An overhead switch is worked from the floor with a hook stick, by pulling one end or the other of this rocker. Heights are above the cover's skin; angles are about the pivot, from the nose that shows the position.

- It turns 82 degrees. Turning takes an estimated 10 Nm at the peak, and the pull may not exceed 130 N. It must stand 150 N.
- The hook needs a hole of at least 25 mm.
- It is fixed to a steel shaft with a hexagonal head, 27 mm across flats, from 29 to 35 mm high.
- A padlock with an 8 mm shackle ties it, at off, to a slot 46 mm from the pivot, 61 degrees round and 22 mm high. The slot's bracket is 29.5 mm high.
- A raised panel, 9 mm high, lies beneath the middle; the ends sweep over plain skin.
- A pointer of 0.8 mm sheet lies on the nose, held by a 3 mm rivet 41 mm from the pivot.
- Indoors, 10,000 operations, 3,000 units yearly.

The pull sets the length. With the hook holes 100 mm from the pivot, 10 Nm needs 100 N; at 75 mm it would need 133 N, over the limit. Those are pulls square to the arm. The switch's peak comes within 22 degrees of level, where a pull straight down still has 93 mm of lever and needs 108 N. The holes are 28.5 mm, and the whole rocker is 237 mm long.

It is 3 mm DC01. At the narrowest place, 34 mm wide and 48 mm from the hook, a 150 N pull in the plane gives 150 x 48 / (3 x 34² / 6) = 12 MPa. Dragged square to the plate it would give about 140 MPa, where soft sheet can start to yield, so that case is to be tested.

Soft sheet also suits the press. One tool wipes down two ears and two smaller tabs and embosses the boss, all in one direction, from a laser-cut blank.

The hexagonal boss rises 3 mm and takes in the top half of the shaft's head. The lower half stays outside, where it can be welded. The web then lies 32 mm up, 2.5 mm over the bracket. The 20 mm padlock holes let the 8 mm shackle tilt towards the slot; that fit is still to be tried with a padlock.

The model, in CadQuery:

```python
"""Handle. The origin is on the pivot's axis at the web's underside, 32 mm above the cover's skin; x points along the nose."""

from math import cos, radians, sin, tan
import cadquery as cq

PLATE = 3
HANDLE_R = 2
HANDLE_BACK, HANDLE_END, NOSE, NOSE_CORNER = -32, 118.5, 53, (39, 28)
HOOK_HOLE, HOOK_HOLE_AT, LOCK_HOLE, LOCK_HOLE_AT = 28.5, (-6.5, 100), 20, (29, 18)
EAR_X, EAR_W, EAR_L, EAR_HOLE, EAR_HOLE_AT = 21, 35, 26, 21, 12
LUG_AT, LUG_WAY, LUG_W, LUG_L = cq.Vector(13.5, 66), -30, 21.5, 14
HEX_AF, HEX_H, HEX_SLOPE, HEX_R, HEX_BLEND = 32, 3, 50, 4.5, 2
POINTER_RIVET = 41


def polar(r, angle):
    return cq.Vector(r * cos(radians(angle)), r * sin(radians(angle)))


def fold(x, y, angle, width, length):
    """A bend down at an edge of the web that faces `angle`, and the flat behind it."""
    out = polar(1, angle)
    inner, outer, c = HANDLE_R, HANDLE_R + PLATE, cos(radians(45))
    return (
        cq.Workplane(cq.Plane((x, y, 0), out, out.cross(cq.Vector(0, 0, 1))))
        .moveTo(0, PLATE)
        .threePointArc((outer * c, outer * c - inner), (outer, -inner))
        .lineTo(outer, -inner - length)
        .lineTo(inner, -inner - length)
        .lineTo(inner, -inner)
        .threePointArc((inner * c, inner * c - inner), (0, 0))
        .close()
        .extrude(width / 2, both=True)
    )


def hex_boss(under):
    """The boss and its blend into the web, to `under` below the handle's top face."""
    shift = under * tan(radians(HEX_SLOPE / 2))
    flat = HEX_AF / 2 + HEX_H / tan(radians(HEX_SLOPE)) - shift
    corner = HEX_R - shift
    base = cq.Workplane("XY", origin=(0, 0, PLATE - under))
    boss = (
        base.polygon(6, 2 * (flat - corner) / cos(radians(30)))
        .offset2D(corner)
        .extrude(HEX_H, taper=90 - HEX_SLOPE)
    )
    disc = base.circle(HEX_AF / 2 + 7.5).extrude(-PLATE / 2)
    return (
        disc.union(boss)
        .edges("%LINE and #Z")
        .edges("<Z")
        .fillet(HEX_BLEND + under)
        .rotate((0, 0, 0), (0, 0, 1), 30)
    )


def handle_web():
    """The flat part, with a relief between each two flanges."""
    along = polar(LUG_W / 2, LUG_WAY + 90)
    lug_start, lug_end = LUG_AT + along, LUG_AT - along
    return (
        cq.Workplane("XY")
        .moveTo(HANDLE_BACK, 0)
        .lineTo(HANDLE_BACK, HANDLE_END)
        .lineTo(EAR_X, HANDLE_END)
        .lineTo(EAR_X, HANDLE_END - EAR_W)
        .radiusArc((lug_start.x, lug_start.y), -4.5)
        .lineTo(lug_end.x, lug_end.y)
        .threePointArc((2.5, 54.5), (4, 48.3))
        .lineTo(*NOSE_CORNER)
        .lineTo(NOSE, 0)
        .close()
        .extrude(PLATE)
        .edges("|Z and <X and >Y")
        .fillet(12)
        .edges(cq.selectors.NearestToPointSelector((*NOSE_CORNER, PLATE / 2)))
        .fillet(14)
        .mirror("XZ", union=True)
    )


def pair(x, y):
    return [(x, y), (x, -y)]


handle = (
    handle_web()
    .faces(">Z")
    .workplane(origin=(0, 0, 0))
    .pushPoints(pair(*HOOK_HOLE_AT))
    .hole(HOOK_HOLE)
    .pushPoints(pair(*LOCK_HOLE_AT))
    .hole(LOCK_HOLE)
    .pushPoints([(POINTER_RIVET, 0)])
    .hole(2 * 1.55)
)

ear_y = HANDLE_END - EAR_W / 2
for side in (-1, 1):
    ear = fold(EAR_X, side * ear_y, 0, EAR_W, EAR_L).faces("<Z").edges("|X").fillet(14)
    ear_hole = (
        cq.Workplane("YZ", origin=(EAR_X, side * ear_y, -HANDLE_R - EAR_HOLE_AT))
        .circle(EAR_HOLE / 2)
        .extrude(HANDLE_R + 2 * PLATE)
    )
    lug = fold(LUG_AT.x, side * LUG_AT.y, side * LUG_WAY, LUG_W, LUG_L)
    handle = handle.union(ear.cut(ear_hole)).union(lug)

result = handle.union(hex_boss(0)).cut(hex_boss(PLATE))
```
